Needed: the top of a fan-cooled electronics case, 1,500 a year. In mm, x runs from the left seen from behind, y forward from the rear face, z up from the shelf.
- It lies at z 119 on the chassis rims, whose outer bends end at x 2 and x 193.
- M3 threads below it, as (x, y): 6 and 189 at y 136 and 343; 95,98; 95,222; 138,222; 49,6; 143,6; 173,6.
- The front plate's back is at y 470 and its top at z 132.5. It needs holding at its M3 threads at x 30 and 165, z 127.
- An M4 earth screw comes through the 1 mm rear panel at x 14.5, z 114 and must bond the cover.
- Warm air rises at the rear left, within x 12–85 and y 10–122. A dropped M3 screw must not fall in.
- It is wiped with alcohol and must not shed.

A flat sheet with three tabs does all of this. It is 1 mm stainless 304, bare, cut on a turret punch and bent on a brake.

The sheet is 191 mm wide, so that it lies on the flat of the rims and not on their bends. Ten countersunk holes keep the top smooth for wiping.

Air leaves through 71 slots of 20 × 2 mm, together 2,840 mm². At 2 mm they stop an M3 screw. Their pitch of 3.3 mm leaves webs of 1.3 mm.

Two tabs, 26 mm wide, turn up behind the front plate to z 132 and hold the part that stands above the roof. A third, 12 mm wide, turns down behind the rear panel. Its drawn collar gives the M4 earth screw 2.2 mm of thread, about three pitches, where the bare sheet would give little more than one.

The model, in build123d:

```python
"""Cover."""

from build123d import *

T = 1                                       # sheet; every bend's inside radius is one thickness
MID, BEND = T / 2, 2 * T
RELIEF, RELIEF_DEPTH = 1.5, 3.5
WIDTH, LENGTH = 195, 470
TOP = 120
DECK = TOP - T
FLANGE, EDGE = 11, 6                        # flange width, screw line
COLLAR_H = {3: 1.1, 4: 1.2}
CLEAR_D = 3.6
SINK_D = 6
SINK_HOLE = 4.7
RIM_SCREWS = [(x, y) for x in (EDGE, WIDTH - EDGE) for y in (136, 343)]
REAR_TOP_SCREW, NET_TOP_SCREW, SIGNAL_TOP_SCREW = (49, EDGE), (143, EDGE), (173, EDGE)
ROOF_SCREWS = [(95, 98), (95, 222), (138, 222)]
COVER_SCREWS = RIM_SCREWS + ROOF_SCREWS + [REAR_TOP_SCREW, NET_TOP_SCREW, SIGNAL_TOP_SCREW]
VENT_W, TOP_VENT_L, TOP_VENT_PITCH = 2, 20, 3.3
TOP_VENTS = [(25 + 22.5 * bank, 117.5 - TOP_VENT_PITCH * row) for bank, rows in enumerate((32, 32, 7)) for row in range(rows)]
EARTH_TAB_X = (9, 21)
FRONT_TABS, FRONT_TAB_W = [(30, 127), (WIDTH - 30, 127)], 26
SEAM = 0.5
COVER_EARTH = (14.5, 114)
FRONT_TOP = 132.5
ABOVE = (Align.CENTER, Align.CENTER, Align.MIN)
BELOW = (Align.CENTER, Align.CENTER, Align.MAX)
CUT = Mode.SUBTRACT


def places(way, level, points):
    """Places on the plane x, y or z = level, their z pointing along way; points give the other two coordinates."""
    turn = {"+z": (0, 0, 0), "-z": (180, 0, 0), "-y": (90, 0, 0), "+y": (-90, 0, 0), "+x": (0, 90, 0), "-x": (0, -90, 0)}[way]
    k = "xyz".index(way[1])
    return [Location((*p[:k], level, *p[k:]), turn) for p in points]


def about(middle, size):
    return middle - size / 2, middle + size / 2


def block(xs, ys, zs, mode=Mode.ADD):
    with Locations((xs[0], ys[0], zs[0])):
        Box(xs[1] - xs[0], ys[1] - ys[0], zs[1] - zs[0], align=Align.MIN, mode=mode)


def fold(axis, span, path, t=T):
    """Bent sheet over a span along an axis; path is its middle line in the other two coordinates."""
    plane = {"x": Plane.YZ.offset(span[0]), "y": Plane.XZ.offset(-span[1]), "z": Plane.XY.offset(span[0])}[axis]
    with BuildSketch(plane) as section:
        for side in (Side.LEFT, Side.RIGHT):
            with BuildLine():
                Polyline(*path)
                offset(amount=t / 2, side=side, kind=Kind.INTERSECTION)
            make_face()
        for before, corner in zip(path, path[1:-1]):
            for k, radius in ((1, 2 * t), (0, t)):
                fillet(section.vertices().sort_by_distance(Vector(corner))[:k + 1].sort_by_distance(Vector(before))[k], radius)
    extrude(section.sketch, span[1] - span[0], dir=plane.z_dir)


def holes(at, d, depth=T):
    with Locations(at):
        Cylinder(d / 2, depth, align=BELOW, mode=CUT)


def windows(at, size, depth=T):
    with Locations(at):
        Box(size[0], size[1], depth, align=BELOW, mode=CUT)


def countersinks(at):
    holes(at, SINK_HOLE)
    with Locations(at):
        Cone(SINK_HOLE / 2, SINK_D / 2, (SINK_D - SINK_HOLE) / 2, align=BELOW, mode=CUT)


def collars(at, thread=3):
    """Drawn and tapped collars."""
    with Locations(at):
        Cylinder((thread + T) / 2, COLLAR_H[thread], align=ABOVE)
        Cylinder(thread / 2, 2 * COLLAR_H[thread], mode=CUT)


level, start = DECK + MID, T + RELIEF_DEPTH
with BuildPart() as p:
    block((BEND, WIDTH - BEND), (0, LENGTH - SEAM), (DECK, TOP))
    # earth tab, bent down behind the rear panel
    block((EARTH_TAB_X[0] - RELIEF, EARTH_TAB_X[1] + RELIEF), (0, start), (DECK, TOP), CUT)
    fold("x", EARTH_TAB_X, [(start, level), (T + MID, level), (T + MID, TOP - FLANGE)])
    # tabs up the back of the front plate
    for x, z in FRONT_TABS:
        block(about(x, FRONT_TAB_W + 2 * RELIEF), (LENGTH - RELIEF_DEPTH, LENGTH), (DECK, TOP), CUT)
        fold("x", about(x, FRONT_TAB_W), [(LENGTH - RELIEF_DEPTH, level), (LENGTH - MID, level), (LENGTH - MID, FRONT_TOP - SEAM)])
    windows(places("+z", TOP, TOP_VENTS), (TOP_VENT_L, VENT_W))
    countersinks(places("+z", TOP, COVER_SCREWS))
    collars(places("+y", 2 * T, [COVER_EARTH]), 4)
    holes(places("+y", LENGTH, FRONT_TABS), CLEAR_D)

result = p.part
```
